The arm links a robot's drive wheel to a castor behind it, so that both stay on an uneven floor. It swings 2 degrees each way. All sizes are from the wheel's axle.

- Hub reducer, on the axle: 100 mm spigot, six M8 screws on a 122 circle. The wheel's middle is 44 outboard of the arm's.
- Pivot: 180 behind, at axle height, in a 45 mm round boss.
- Castor: swivel 365 behind and 63 inboard of the arm's middle; its wheels trail by 25, to any side. They are 80 across and 66 wide as a pair, so they swing in under the arm's tail. The castor's 10 mm seat plate begins 325 behind and has its underside at axle height.
- Wheel and castor each push up with as much as 3.2 kN.

Below lies the chassis floor, 65 down, open for 92 mm before and behind the axle. Two rubber stops, 25 across and 20 high, stand on it at 108 ahead and 298 behind; they end the swing. A cross tube passes under the arm from 200 to 250 behind, its top 35 down.

Left and right arms are alike: 1000 a year.

All the interfaces lie near one upright plane, so a single plate does the job: 12 mm S355, laser-cut. The reducer's seat is bored after welding, because the heat would pull a finished bore out of round.

At the pivot the plate is about 86 mm deep. The wheel's moment there is 3.2 kN x 180 mm = 580 N m, about 55 MPa even with the boss hole taken as empty.

The tail is the harder part. The castor's wheels can stand 88 mm inboard, and then twist it with 280 N m. I leave it solid and let the underside rise gently, so it is still about 66 mm deep where the seat begins: roughly 100 MPa in shear.

The underside follows what lies below. It passes 5 mm over the cross tube, and has flats 10.5 and 4.6 mm above the two stops, which it meets at 2 degrees. A 56 x 44 window sits at mid-depth, where bending stress is low. The wheel stands 44 mm outboard, though, and twists the plate with 3.2 kN x 44 mm = 140 N m. That puts about 75 MPa of shear in the two strips above and below the window, each about 26 x 12, which S355 bears.

CAD program (OpenSCAD, mm):

```openscad
// Rocker arm. y runs backward from the wheel's axle, and z up from the ground, 100 below the axle. Its underside meets a buffer at each end of the swing.

$fn = 180;
eps = 0.1;

CLEAR_8 = 9;  // ISO 273 clearance hole

FLOOR_Z = 30;
FLOOR_T = 5;
RIB_T = 8;
DECK = FLOOR_Z + FLOOR_T;
REAR_RIB = [196, 263, 85];
CROSS_TUBE = [50, 30, 3, 690];  // passes under the arm, behind a rib of the chassis: width, height, wall, length
TUBE_Y = REAR_RIB[0] + (RIB_T + CROSS_TUBE[0]) / 2;
TUBE_TOP = DECK + CROSS_TUBE[1];
WHEEL_D = 200;
AXLE_Z = WHEEL_D / 2;
ROCKER_T = 12;
ROCKER_Y = 180;
ROCKER_SWING = 2;
SPIGOT_D = 100;
HUB_BOLTS = 122;
BOSS_D = 45;
BUFFER_D = 25;
BUFFER_H = 20;
BUFFER_YS = [-108, 298];
CASTOR_WHEEL = 80;
REAR_CASTOR = [238, 365];

function unit(v) = v / norm(v);
function xy(c) = [c[0], c[1]];

// The arc that rounds corner p, between its neighbours a and b, to radius r.
function arc(a, p, b, r) =
    let (
        u = unit(a - p),
        v = unit(b - p),
        half = acos(u * v) / 2,
        centre = p + unit(u + v) * r / sin(half),
        start = p + u * r / tan(half) - centre,
        first = atan2(start[1], start[0]),
        sweep = sign(cross(-u, v)) * (180 - 2 * half),
        steps = max(2, ceil($fn * abs(sweep) / 360))
    )
    [for (k = [0:steps]) centre + r * [cos(first + sweep * k / steps), sin(first + sweep * k / steps)]];

// A polygon; the third number of each corner is its radius.
module outline(corners) {
    n = len(corners);
    polygon([
        for (i = [0:n - 1])
            each arc(xy(corners[(i + n - 1) % n]), xy(corners[i]), xy(corners[(i + 1) % n]), corners[i][2])
    ]);
}

module window(point, width, height, r) {
    translate(point)
        offset(r = r)
            square([width - 2 * r, height - 2 * r], center = true);
}

ARM_END = [REAR_CASTOR[1] + 20, CASTOR_WHEEL, 130];
HEEL_YS = [BUFFER_YS[1] + 22, REAR_CASTOR[1] - 20];  // the castor twists the tail, so it is solid and rises gently from the heel

// Height of the underside where it meets the buffer at y.
function underside(y) =
    AXLE_Z - (AXLE_Z - DECK - BUFFER_H - (abs(y - ROCKER_Y) + BUFFER_D / 2) * tan(ROCKER_SWING)) * cos(ROCKER_SWING);

nose = underside(BUFFER_YS[0]);
heel = underside(BUFFER_YS[1]);

module arm() {
    rotate([90, 0, 90])
        linear_extrude(height = ROCKER_T, center = true)
            difference() {
                outline([
                    [BUFFER_YS[0] - 13, nose, 3],
                    [-88, nose, 15],
                    [-46, 34, 25],
                    [46, 34, 25],
                    [90, 62, 25],
                    [ROCKER_Y + 4, 62, 15],
                    [TUBE_Y - 25, TUBE_TOP + 5, 15],
                    [BUFFER_YS[1] - 32, TUBE_TOP + 5, 15],
                    [BUFFER_YS[1] - 16, heel, 10],
                    [HEEL_YS[0], heel, 15],
                    [HEEL_YS[1], ARM_END[1], 20],
                    [ARM_END[0], ARM_END[1], 6],
                    [ARM_END[0], ARM_END[2], 3],
                    [BUFFER_YS[1], ARM_END[2], 80],
                    [44, 168, 40],
                    [-44, 168, 30],
                    [BUFFER_YS[0] - 13, 92, 8]
                ]);
                translate([0, AXLE_Z]) {
                    circle(d = SPIGOT_D);
                    for (k = [0:5])
                        rotate(k * 60)
                            translate([HUB_BOLTS / 2, 0])
                                circle(d = CLEAR_8);
                }
                translate([ROCKER_Y, AXLE_Z])
                    circle(d = BOSS_D + 0.3);
                window([106, AXLE_Z + 10], 56, 44, 20);
            }
}

arm();
```
